Along one side of a robot's body, a lit line tells passers-by what the machine is doing. The part that glows hangs under the edge of a 5 mm deck and ends flush with the body wall above, which is bowed on a 3,000 mm radius, leans in by 5° as it rises, and turns into a 45 mm corner over the last 9 mm at the front end. It fills 402 mm between two neighbouring lengths. From its rear end, the deck has 4.5 mm holes at 20, 200 and 370 mm, each 13 mm in from the body's outside. A self-adhesive LED strip, 10 mm high and 2 mm thick, lights it from behind. A scanner's laser plane passes 27 mm below the deck and must stay free. It carries only itself, indoors; 200 are needed a year.

The part has to pass light from a strip at its back to an edge at its front, so it is a flat bar of opal acrylic lit through its width. Laser cutting follows the bow without a tool and leaves clean edges.

It is 12 mm thick. That covers the 10 mm LED strip, leaves 15 mm to the laser plane, and is deep enough to tap M4 straight into the acrylic, so no nuts or inserts show in the light. The three screws still stand in it, and may show as darker spots. The width is 22 mm, which gives the separate LEDs some depth of opal in which to merge; how even it looks must be tried.

The three threads lie 13.5 mm behind the lit edge and 8.5 mm from the strip. That edge is cut upright, on the wall's line at the band's mid-height, so it stands half a millimetre proud of the leaning wall above, not flush as asked. To bring it flush, this length and its neighbours must take their outlines at the deck's underside, `BAND_Z1`, instead of at mid-height. Each end stops a quarter of a millimetre short of the seam, so neighbouring lengths don't bind.

The model, in FreeCAD:

```python
"""Side light band, drawn where it sits on the robot.

x runs forward from end A (rear) to end B (front), z up from the floor. The rear end of its 402 mm is at x = -150, the deck's underside at z = 296.
The camera tower, on the body's far side, only parts the ring from which this length is taken.
"""

import FreeCAD as App
import Part
from FreeCAD import Vector
from math import hypot, sqrt

BOW_B, BOW_SIDE = 1300, 3000  # radii of the bowed walls, seen from above
WIDEST_X = 40
BODY_ROWS = (
    (270, -279, 305, 271, 70, 45),
    (400, -269, 295, 260, 67, 45),
    (530, -259, 285, 249, 63, 45),
    (660, -249, 275, 237, 59, 45),
    (780, -241, 260, 224, 55, 46),
    (880, -235, 235, 211, 51, 47),
    (950, -231, 203, 201, 48, 49),
    (1000, -228, 160, 193, 46, 51),
)
BAND_Z0, BAND_Z1 = 284, 296
SEAM_Z = 678
SEAM_A_X = -150
SEAM_B = ((252, BAND_Z1), (221, SEAM_Z))  # x, z of the seam between side cover and end B cover
BAND_W = 22


def row_at(rows, z, inset=0):
    """The row at height z on smooth curves through the rows, moved in by inset square to the walls."""
    k = max(i for i in range(len(rows) - 1) if rows[i][0] <= z)
    h = rows[k + 1][0] - rows[k][0]
    t, row = (z - rows[k][0]) / h, [z]
    for i, way in enumerate((1, -1, -1, -1, -1), 1):
        p, q = ((b[i] - a[i]) / (b[0] - a[0]) for a, b in ((rows[max(k - 1, 0)], rows[k + 1]), (rows[k], rows[min(k + 2, len(rows) - 1)])))
        a, b = rows[k][i], rows[k + 1][i]
        lean = 6 * t * (1 - t) * (b - a) / h + (1 - t) * (1 - 3 * t) * p + t * (3 * t - 2) * q
        row.append(a + t * t * (3 - 2 * t) * (b - a) + h * t * (1 - t) * ((1 - t) * p - t * q) + way * inset * hypot(1, lean))
    return tuple(row)


def on_arc(centre, radius, x):
    """The point at x on the low-y half of a level circle."""
    return Vector(x, centre.y - sqrt(radius**2 - (x - centre.x) ** 2), centre.z)


def side_wall(inset, x0, x1):
    """The bowed side wall from x0 to x1, which lies in the round corner to end B."""
    _, _, xb, half, _, rb = row_at(BODY_ROWS, (BAND_Z0 + BAND_Z1) / 2, inset)
    side = Vector(WIDEST_X, BOW_SIDE - half, BAND_Z0)
    end = Vector(xb - BOW_B, 0, BAND_Z0)

    # The corner's centre is rb inside both bowed walls
    d = (end - side).Length
    u = (end - side) * (1 / d)
    along = ((BOW_SIDE - rb) ** 2 - (BOW_B - rb) ** 2 + d**2) / (2 * d)
    across = sqrt((BOW_SIDE - rb) ** 2 - along**2)
    corner = side + u * along + Vector(-u.y, u.x, 0) * across
    tangent = side + (corner - side) * (BOW_SIDE / (BOW_SIDE - rb))

    start, stop = on_arc(side, BOW_SIDE, x0), on_arc(corner, rb, x1)
    bow = Part.Arc(start, on_arc(side, BOW_SIDE, (x0 + tangent.x) / 2), tangent).toShape()
    bend = Part.Arc(tangent, on_arc(corner, rb, (tangent.x + x1) / 2), stop).toShape()
    return start, stop, [bow, bend]


def on_side(z, x, inset):
    """A place on the bowed side wall, moved in by inset."""
    half = row_at(BODY_ROWS, z, inset)[3]
    return on_arc(Vector(WIDEST_X, BOW_SIDE - half, BAND_Z0), BOW_SIDE, x)


BAND_SCREWS = [on_side(BAND_Z1, x, 13) for x in (-130, 50, 220)]

# The band parts where the covers do, with a 0.5 mm gap
x0, x1 = SEAM_A_X + 0.25, SEAM_B[0][0] - 0.25
outer_start, outer_stop, outer = side_wall(0, x0, x1)
inner_start, inner_stop, inner = side_wall(BAND_W, x0, x1)
edges = outer + [Part.makeLine(outer_stop, inner_stop)] + inner[::-1] + [Part.makeLine(inner_start, outer_start)]
profile = Part.Face(Part.Wire(edges))
band = profile.extrude(Vector(0, 0, BAND_Z1 - BAND_Z0))

holes = [Part.makeCylinder(4 / 2, BAND_Z1 - BAND_Z0, place) for place in BAND_SCREWS]
result = band.cut(holes)
Part.show(result)
```
